This tray hangs under a drone's frame, holds the battery and carries the lamp unit. Datum: aircraft's centre at ground level; x forward.

- Frame underside z = 86.5; M3 screws from above at (±49, ±31), 2.5 mm locating holes at (49, 25.5), (-49, -25.5).
- Pack 142 × 45 × 33 mm, 403 g, slides in from the rear: underside z = 51, front x = 52, then 3 mm foam. Strap 13 × 1 mm at x = -64.5.
- Tapping screws, 2.2 mm, from below:
  - diffuser: z = 42, (±49, ±31)
  - driver board: z = 42.7, (30, 20), (30, -14), (51, 20)
  - blower, 40 mm square, inlet on top: z = 42.5, (-37 ±17.5, ±17.5)
  - heat sink: z = 36, (4.5 ±15.5, ±21)
- Air must pass from the sink's fins (34.6 mm wide, up to z = 48) to the blower.
- Landing: pack presses down with 80 N.
- 5,000 yearly.

One moulding in glass-filled nylon can be tray, hanger and air duct at once. The floor is 1.5 mm thick. The pack lies on two skids 1 mm high, so air separates it from the warm duct below.

Four hollow columns, 7 mm across at the top, carry the 80 N up to the frame. The pack's middle lies at x = -19, so the rear two take about 28 N each. They hold threaded inserts, because these screws come out for service, and two pegs locate the tray. Between the columns the walls drop to a low rail, which saves material. The front wall, which backs the foam, rises 22 mm above the pack's underside.

Under the floor, 1.5 mm walls stand 18.7 mm either side of the centre, just outside the fins, and close behind the blower's inlet. They end 0.3 mm above the sink's base, so the sink seats on its bosses.

The pilot holes for the blower and the driver board stop 0.9 mm below the floor's top face, so no screw can reach the pack.

The model, in FreeCAD:

```python
"""Battery bay."""

import math
import FreeCAD as App
import Part
from FreeCAD import Vector

CORNERS = [(1, 1), (-1, 1), (-1, -1), (1, -1)]
TAPPING_PILOT = 1.75
PILOT_DEPTH = 7.4
ARM_Z = 88.5
LOWER_T = 2
LOWER_Z = ARM_Z - LOWER_T
TAIL_X, TAIL_HALF = -89, 23
ROOT_R = 0.5  # where a boss or a wall rises from a moulding
TUB_SEAT_Z = 42
PACK_REAR = -90
PACK_L = 142
PACK_W = 45
PACK_Z = 51
FOAM_T = 3
BAY_FLOOR, BAY_PLAY, BAY_WALL, BAY_DRAFT = 1.5, 0.8, 1.8, 0.6
SKID_Y, SKID_W, SKID_H = 16, 1.5, 1  # the pack lies on two skids, with air between it and the lamp's duct
BAY_TOP = PACK_Z - SKID_H
BAY_Z = BAY_TOP - BAY_FLOOR
BAY_REAR, BAY_STOP = -55, PACK_REAR + PACK_L + FOAM_T
BAY_FLANGE = (-60.5, 33.5)
FLANGE_SLOT_AT, FLANGE_SLOT, FLANGE_SLOT_TURN = (-72, 26.7), (7, 1.6), 20
BAY_RAIL, BAY_STOP_H, BOSS_D = 7, 22, 5
COLUMNS = [(49 * a, 31 * b) for a, b in CORNERS]  # they hang from the lower plate and carry the diffuser
COLUMN_D, COLUMN_BORE, TIE_W, INSERT_D, INSERT_L = 7, 3.6, 3.2, 4, 5
PEG_D = 2
PEGS = [(x, math.copysign(25.5, y)) for x, y in COLUMNS[::2]]
STRAP_X = -64.5
STRAP_W = 13
STRAP_T = 1
BOARD_T = 1.2
FAN_X = -37
FAN_Z = 32.5
FAN_S = 40
FAN_T = 10
FAN_HOLES = [(17.5 * a, 17.5 * b) for a, b in CORNERS]  # 35 mm pattern of a 40 mm blower
LAMP_X = 4.5
SINK_L = 42
SINK_Z = 34
SINK_BASE = 2
SINK_SCREWS = [(15.5 * a, 21 * b) for a, b in CORNERS]
DUCT_HALF, DUCT_WALL, DUCT_PLAY, DUCT_ROOT_R = 18.7, 1.5, 0.3, 0.7
DRIVER_Z = 41.5
DRIVER_SCREWS = [(30, 20), (30, -14), (51, 20)]


def inset(corners, by):
    """An anticlockwise outline with each side moved inward by one distance."""
    count = len(corners)
    sides = []
    for k, (x, y) in enumerate(corners):
        way = (Vector(*corners[(k + 1) % count], 0) - Vector(x, y, 0)).normalize()
        sides.append((-way.y, way.x, -way.y * x + way.x * y + by))
    return [((c * e - f * b) / (a * e - d * b), (a * f - d * c) / (a * e - d * b)) for (a, b, c), (d, e, f) in zip(sides[-1:] + sides[:-1], sides)]


def rounded(corners, z, radius=None):
    """A face at z through corners (x, y) with one radius, or (x, y, radius)."""
    points = [Vector(c[0], c[1], z) for c in corners]
    bends = []
    for k, (x, y, *own) in enumerate(corners):
        p, r = points[k], own[0] if own else radius
        if not r:
            bends.append([p])
            continue
        back = (points[k - 1] - p).normalize()
        ahead = (points[(k + 1) % len(points)] - p).normalize()
        half = back.getAngle(ahead) / 2
        reach = r / math.tan(half)
        middle = (back + ahead).normalize() * (r / math.sin(half) - r)
        bends.append([p + back * reach, p + middle, p + ahead * reach])
    edges = []
    for k, bend in enumerate(bends):
        edges.append(Part.LineSegment(bends[k - 1][-1], bend[0]).toShape())
        if len(bend) == 3:
            edges.append(Part.Arc(*bend).toShape())
    return Part.Face(Part.Wire(edges))


def drafted(corners, z, height, draft):
    """A wall on an anticlockwise outline at z, which narrows over its height; a negative height hangs down."""
    end = inset(corners, abs(height) * math.tan(math.radians(draft)))
    root = [Vector(x, y, z) for x, y in corners]
    tip = [Vector(x, y, z + height) for x, y in end]
    outlines = [root, tip] + [[root[k - 1], root[k], tip[k], tip[k - 1]] for k in range(len(root))]
    faces = [Part.Face(Part.makePolygon(points + points[:1])) for points in outlines]
    return Part.makeSolid(Part.makeShell(faces))


def oblong(xs, ys):
    """The anticlockwise corners between two x and two y."""
    (left, right), (near, far) = sorted(xs), sorted(ys)
    return [(left, near), (right, near), (right, far), (left, far)]


def tapered(d, height, at, draft=1):
    """A round pin or boss, d across at its root, that narrows over its height; a negative height points down."""
    tip = d / 2 - abs(height) * math.tan(math.radians(draft))
    return Part.makeCone(d / 2, tip, abs(height), Vector(*at), Vector(0, 0, math.copysign(1, height)))


def circles_at(part, z, d):
    """The round edges at the height z that are about that size."""
    return [edge for edge in part.Edges if isinstance(edge.Curve, Part.Circle) and abs(edge.Curve.Center.z - z) < 0.01 and abs(2 * edge.Curve.Radius - d) < 0.1]


def lines_at(part, z):
    """The straight edges at the height z."""
    return [edge for edge in part.Edges if isinstance(edge.Curve, Part.Line) and abs(edge.CenterOfMass.z - z) < 0.01]


def sink_legs():
    return [(LAMP_X + x, y) for x, y in SINK_SCREWS]


def lamp_duct():
    """Walls under the bay's floor, which lead the air along the fins and over the blower's inlet."""
    front, rear, outer = LAMP_X + SINK_L / 2, FAN_X - DUCT_HALF, DUCT_HALF + DUCT_WALL
    side = [(front, DUCT_HALF), (front, outer), (rear - DUCT_WALL, outer), (rear - DUCT_WALL, -outer), (front, -outer), (front, -DUCT_HALF), (rear, -DUCT_HALF), (rear, DUCT_HALF)]
    duct = drafted(side, BAY_Z, SINK_Z + SINK_BASE + DUCT_PLAY - BAY_Z, BAY_DRAFT)
    return duct.cut(drafted(oblong((rear - FAN_S, FAN_X + FAN_S / 2 + 2 * DUCT_PLAY), (-FAN_S, FAN_S)), FAN_Z, FAN_T, 1))


inner, high, column_x = PACK_W / 2 + BAY_PLAY, LOWER_Z - BAY_TOP, COLUMNS[0][0]
outer, front, foot = inner + BAY_WALL, BAY_STOP + BAY_WALL, COLUMN_D + 2 * high * math.tan(math.radians(BAY_DRAFT))
floor, duct = [(front, outer, 0), (BAY_REAR + 5, outer, 0), (*BAY_FLANGE, 1.5), (TAIL_X, TAIL_HALF, 4)], lamp_duct()

# two sides and the front stop
walls = drafted([(front, -outer), (front, outer), (BAY_REAR, outer), (BAY_REAR, inner), (BAY_STOP, inner), (BAY_STOP, -inner), (BAY_REAR, -inner), (BAY_REAR, -outer)], BAY_TOP, high, BAY_DRAFT)
# only a low rail runs between the columns
low, stop = PACK_Z + BAY_RAIL, PACK_Z + BAY_STOP_H
for outline in (
    [(14 - column_x, low), (column_x - 14, low), (column_x - 4, LOWER_Z), (4 - column_x, LOWER_Z)],
    [(column_x + 3, LOWER_Z), (column_x + 4, stop), (front, stop), (front, LOWER_Z)],
):
    profile = Part.makePolygon([Vector(x, -outer, z) for x, z in outline + outline[:1]])
    walls = walls.cut(Part.Face(profile).extrude(Vector(0, 2 * outer, 0)))

up = Vector(0, 0, BAY_FLOOR)
plate = rounded([*floor, *[(x, -y, r) for x, y, r in reversed(floor)]], BAY_Z).extrude(up)
ears = []
for x, y in COLUMNS:
    r, root = foot / 2 + 0.5, math.copysign(inner, y)
    sides = Part.makePolygon([Vector(x - r, y, BAY_Z), Vector(x - r, root, BAY_Z), Vector(x + r, root, BAY_Z), Vector(x + r, y, BAY_Z)])
    end = Part.Arc(Vector(x + r, y, BAY_Z), Vector(x, y + math.copysign(r, y), BAY_Z), Vector(x - r, y, BAY_Z))
    ears.append(Part.Face(Part.Wire(sides.Edges + [end.toShape()])).extrude(up))
slots = []
for side in (1, -1):
    y = side * (PACK_W + STRAP_T) / 2
    strap = oblong((STRAP_X - (STRAP_W + 1) / 2, STRAP_X + (STRAP_W + 1) / 2), (y - (STRAP_T + 1) / 2, y + (STRAP_T + 1) / 2))
    slots.append(rounded(strap, BAY_Z, 0.6).extrude(up))
    x, y = FLANGE_SLOT_AT[0], side * FLANGE_SLOT_AT[1]
    length, width = FLANGE_SLOT
    slot = rounded(oblong((x - length / 2, x + length / 2), (y - width / 2, y + width / 2)), BAY_Z, 0.5).extrude(up)
    slots.append(slot.rotated(Vector(x, y, 0), Vector(0, 0, 1), side * FLANGE_SLOT_TURN))
bay = plate.multiFuse(ears).removeSplitter().cut(slots)
bay = bay.fuse(walls).removeSplitter()
on_floor = lines_at(bay, BAY_TOP)
bay = bay.makeFillet(ROOT_R, [edge for edge in on_floor if abs(abs(edge.CenterOfMass.y) - inner) < 0.01 or abs(edge.CenterOfMass.x - BAY_STOP) < 0.01])

bay = bay.fuse(duct).removeSplitter()
under_floor = lines_at(bay, BAY_Z)
bay = bay.makeFillet(DUCT_ROOT_R, [edge for edge in under_floor if edge.Length > 2 * DUCT_WALL and duct.distToShape(Part.Vertex(edge.CenterOfMass))[0] < 0.01])

solids, holes = [], []
for y in (SKID_Y, -SKID_Y):
    solids.append(drafted(oblong((TAIL_X + 2, BAY_STOP - FOAM_T), (y - SKID_W / 2, y + SKID_W / 2)), BAY_TOP, SKID_H, 10))
for x, y in COLUMNS:  # hollow, each tied to its wall, with a seat for a threaded insert
    solids.append(tapered(foot, high, (x, y, BAY_TOP), BAY_DRAFT))
    solids.append(drafted(oblong((x - TIE_W / 2, x + TIE_W / 2), [math.copysign(v, y) for v in (inner + 0.5, abs(y))]), BAY_TOP, high, BAY_DRAFT))
    holes.append(tapered(COLUMN_BORE, BAY_Z + BAY_FLOOR / 2 - LOWER_Z, (x, y, LOWER_Z), 0.5))
    holes.append(Part.makeCylinder(INSERT_D / 2, INSERT_L + 1, Vector(x, y, LOWER_Z - INSERT_L - 1)))
for x, y in PEGS:
    solids.append(tapered(PEG_D, LOWER_T - 0.2, (x, y, LOWER_Z), 8))
blind, through = BAY_TOP - 0.9, BAY_Z + BAY_FLOOR / 2  # no screw's tip can meet the pack
for places, z, top in ((COLUMNS, TUB_SEAT_Z, through), (DRIVER_SCREWS, DRIVER_Z + BOARD_T, blind), ([(FAN_X + x, y) for x, y in FAN_HOLES], FAN_Z + FAN_T, blind)):
    for x, y in places:  # screw bosses
        solids.append(tapered(BOSS_D, z - BAY_Z, (x, y, BAY_Z)))
        holes.append(Part.makeCylinder(TAPPING_PILOT / 2, top - z, Vector(x, y, z)))
for x, y in sink_legs():  # cored from above
    z = SINK_Z + SINK_BASE
    solids.append(tapered(BOSS_D + 0.5, z - BAY_Z, (x, y, BAY_Z), BAY_DRAFT))
    holes.append(tapered(2.6, z + PILOT_DEPTH - BAY_TOP, (x, y, BAY_TOP), BAY_DRAFT))
    holes.append(Part.makeCylinder(TAPPING_PILOT / 2, PILOT_DEPTH, Vector(x, y, z)))
bay = bay.multiFuse(solids).removeSplitter().cut(holes)
bay = bay.makeFillet(ROOT_R, [edge for edge in circles_at(bay, BAY_Z, BOSS_D) if edge.isClosed()])

result = bay
Part.show(result)
```
